Design the last gear of a steering servo, with its output shaft. Heights are from the case's underside, upward.
- Driven by a 9-tooth pinion, module 0.4, shifted +0.4, 7.5 mm away, from 2.9 to 8.2 mm. Reduction 28 to 9.
- Two gears turn just above: one runs loose on the spindle from 8.1 mm up, and the pinion's own wheel, 11.5 mm across, starts at 8.2 mm.
- Stalled output torque: 0.16 N m.
- The shaft turns in a bush with a 5.12 mm bore, from -1 to 1.5 mm. It is 7.4 mm outside in the case's floor, which is 1.5 mm thick, and has a 10 mm flange below the case. When the car is lifted, the gear must keep the bush from being drawn out.
- Below -1 mm it turns a plastic hub, held by a 2 mm screw from below. The shaft may reach to -4.6 mm.
- A 2 mm steel spindle, with a hexagon of 1.7 mm across flats and 2.6 mm long on its end, stands in the gear from 2.4 mm up and must turn with it.
- Travel is 90 degrees each way, of which driving uses 45. A fixed stop spans 73 degrees to each side of the pinion's direction, at radii of 4.2 to 6.3 mm and up to 2.8 mm high.
- 20,000 a year, greased, indoors.

At stall the teeth carry 0.16 N m / 5.6 mm = 29 N. I give the wheel 5 mm of face and mould gear and shaft as one piece in glass-filled PA6, so no joint between them has to carry the torque.

The shaft is 5 mm thick. Below the bush it has two flats 3.8 mm apart to turn the hub. Even a plain 3.8 mm bar with the 1.6 mm screw pilot would see only about 15 MPa of shear there. A collar of 8 mm, wider than the bush's 7.4 mm body, floats 0.15 mm above it and catches on the case when the car is lifted.

A lug of ±12 degrees under the wheel meets the stop at 95 degrees, just past the travel. The spindle presses into a bore that ends in a hexagon, so it can't slip.

Solid, the wheel would be 4 mm thick between bore and tooth roots. Five cores, 1.5 mm wide and 3.5 mm deep, thin it; the sunk gate takes the sixth place.

CAD program (build123d, mm):

```python
"""Output gear. Its collar is wider than the bush's body, so when the car is lifted the gear hangs on the case and the bush stays shut in."""

import functools
import math
from collections import namedtuple
from build123d import *

CELL = 10
DIVIDER = 1.2
DRAFT = 0.5
SCREW_PILOT = 1.6
EAST = (1, 0, 0)
DOWN = (0, 0, -1)
UP = (0, 0, 1)
SIDES = (-1, 1)
LEAD_IN, SMALL_LEAD_IN = 0.3, 0.15  # on the shaft's end; the small one at the mouth of the spindle's seat
Stage = namedtuple("Stage", "module pinion wheel pinion_shift wheel_shift")
WHEEL_ADDENDUM = 1
DEDENDUM = 1.2
ROOT_ROUND = 0.4
BACKLASH = 0.15
FINE_PRESS = 0.02  # on the spindle; the gear's tool holds its bore to 0.01
GATE_DIMPLE, GATE_SINK, GATE_R = 2, 0.6, 3.3  # a pin gate is sunk below its face by more than its vestige of 0.5
ROW_Z = 2 * CELL
SERVO_Z = 36
SERVO_FLOOR = 1.5
SERVO_STAGES = (Stage(0.25, 9, 49, 0.4, -0.4), Stage(0.3, 9, 41, 0.35, -0.35), Stage(0.3, 13, 37, 0.35, -0.35), Stage(0.4, 9, 28, 0.4, -0.14))
OUTPUT_WHEEL, OUTPUT_CORES, OUTPUT_CORE, OUTPUT_CORE_DEPTH = (3, 8), 6, 1.5, 3.5
OUTPUT_GATE_ANGLE = 120  # in driving the gate stays clear of the pinion's own wheel above, and the weld line opposite it out of mesh
SPINDLE, SPINDLE_Z, SPINDLE_HEX, SPINDLE_HEX_LENGTH = 2, (2.4, 19.4), 1.7, 2.6
SHAFT, SHAFT_FLATS, SHAFT_END, SHAFT_COLLAR, SHAFT_FLOAT = 5, 3.8, -4.6, 8, 0.15
BUSH_Z = (-1, SERVO_FLOOR)
LUG_RADII = (4.2, 6.3)
LUG_HALF_ANGLE = 12


def level(x, y, z0, z1):
    return Plane((x, y, z0), x_dir=EAST, z_dir=UP if z1 > z0 else DOWN)


def post(x, y, d, z0, z1, mode=Mode.ADD, taper=DRAFT):
    """A circle drawn at z0 and extruded to z1."""
    with BuildSketch(level(x, y, z0, z1)) as outline:
        Circle(d / 2)
    return extrude(outline.sketch, abs(z1 - z0), taper=taper, mode=mode)


def hole(x, y, d, z0, z1, taper=0):
    return post(x, y, d, z0, z1, Mode.SUBTRACT, taper)


def lead_in(x, y, d, mouth, inward, size=LEAD_IN):
    """A chamfer at the mouth of a bore; inward is 1 or -1 along z."""
    hole(x, y, d + 2 * size, mouth, mouth + inward * size, 45)


def hexagon(flats, z0, z1, mode=Mode.ADD):
    with BuildSketch(level(0, 0, z0, z1)) as outline:
        RegularPolygon(flats / 2, 6, major_radius=False)
    extrude(outline.sketch, abs(z1 - z0), mode=mode)


def tooth_half_angle(module, teeth, shift, r, thinned=0):
    """Half the angle of a 20 degree involute tooth at radius r."""
    pressure, pitch_r = math.radians(20), module * teeth / 2
    thick = module * (math.pi / 2 + 2 * shift * math.tan(pressure) - thinned)
    there = math.acos(min(1, pitch_r * math.cos(pressure) / r))
    return thick / (2 * pitch_r) + math.tan(pressure) - pressure - math.tan(there) + there


@functools.cache
def toothed(module, teeth, shift, addendum, thinned):
    """A spur gear's outline, with a tooth on the x axis."""
    pitch_r, step = module * teeth / 2, 2 * math.pi / teeth
    root, tip = pitch_r + module * (shift - DEDENDUM), pitch_r + module * (shift + addendum)
    foot = root + module * ROOT_ROUND
    start = max(foot, pitch_r * math.cos(math.radians(20)))
    flank = [(r, tooth_half_angle(module, teeth, shift, r, thinned)) for r in (start, start + 0.4 * (tip - start), tip)]
    edges = []
    for k in range(teeth):
        def spot(r, angle):
            return Vector(r, 0).rotate(Axis.Z, math.degrees(k * step + angle))
        for side in SIDES:
            edges.append(Edge.make_three_point_arc(*(spot(r, side * half) for r, half in flank)))
            if start > foot:
                edges.append(Edge.make_line(spot(foot, side * flank[0][1]), spot(start, side * flank[0][1])))
        edges.append(Edge.make_line(spot(tip, -flank[2][1]), spot(tip, flank[2][1])))
        edges.append(Edge.make_three_point_arc(spot(foot, flank[0][1]), spot(root, step / 2), spot(foot, step - flank[0][1])))
    return Face(Wire(edges))


def teeth(outline, z0, z1):
    extrude(Pos(0, 0, z0) * outline, z1 - z0, dir=UP)


def wheel_of(stage):
    return toothed(stage.module, stage.wheel, stage.wheel_shift, WHEEL_ADDENDUM, BACKLASH)


def gate_dimple(x, y, face, inward, d=GATE_DIMPLE, depth=GATE_SINK):
    hole(x, y, d, face, face + inward * depth, 20)


DRIVEN_Z = ROW_Z - SERVO_Z
DRIVEN_TOP = BUSH_Z[0] - DRIVEN_Z  # the car's nose stands on this hub, by the bush's flange


def double_d(d, flats, z0, z1, mode=Mode.ADD):
    with BuildSketch(level(0, 0, z0, z1)) as outline:
        Circle(d / 2)
        Rectangle(d, flats, mode=Mode.INTERSECT)
    extrude(outline.sketch, abs(z1 - z0), mode=mode)


def sector(radii, start, end, z0, z1):
    with BuildSketch(Plane.XZ.rotated((0, 0, start))) as section:
        Polygon((radii[0], z0), (radii[1], z0), (radii[1], z1), (radii[0], z1), align=None)
    revolve(section.sketch, Axis.Z, end - start)


OUTPUT_GATE, *OUTPUT_CORE_PLACES = [(place.position.X, place.position.Y) for place in PolarLocations(GATE_R, OUTPUT_CORES, OUTPUT_GATE_ANGLE).locations]

collar, hub_top, top = BUSH_Z[1] + SHAFT_FLOAT, DRIVEN_TOP + DRIVEN_Z, OUTPUT_WHEEL[1]
with BuildPart() as gear:
    teeth(wheel_of(SERVO_STAGES[3]), *OUTPUT_WHEEL)
    post(0, 0, SHAFT_COLLAR, OUTPUT_WHEEL[0], collar, taper=0)
    post(0, 0, SHAFT, collar, hub_top, taper=0)
    double_d(SHAFT, SHAFT_FLATS, hub_top, SHAFT_END)
    chamfer(gear.edges().group_by(Axis.Z)[0], LEAD_IN)
    sector((SHAFT / 2, LUG_RADII[1]), 180 - LUG_HALF_ANGLE, 180 + LUG_HALF_ANGLE, collar, OUTPUT_WHEEL[0])
    hole(0, 0, SCREW_PILOT, SHAFT_END, SPINDLE_Z[0] - DIVIDER)
    # The spindle is pressed down to the floor of a seat that ends in a hexagon
    hole(0, 0, SPINDLE - FINE_PRESS, top, SPINDLE_Z[0] + SPINDLE_HEX_LENGTH - 0.2)
    hexagon(SPINDLE_HEX - FINE_PRESS, top, SPINDLE_Z[0], Mode.SUBTRACT)
    lead_in(0, 0, SPINDLE - FINE_PRESS, top, -1, SMALL_LEAD_IN)
    # The wheel is cored to spokes; the gate takes the place of one core
    for x, y in OUTPUT_CORE_PLACES:
        hole(x, y, OUTPUT_CORE, top, top - OUTPUT_CORE_DEPTH, DRAFT)
    gate_dimple(*OUTPUT_GATE, top, -1)

result = gear.part
```
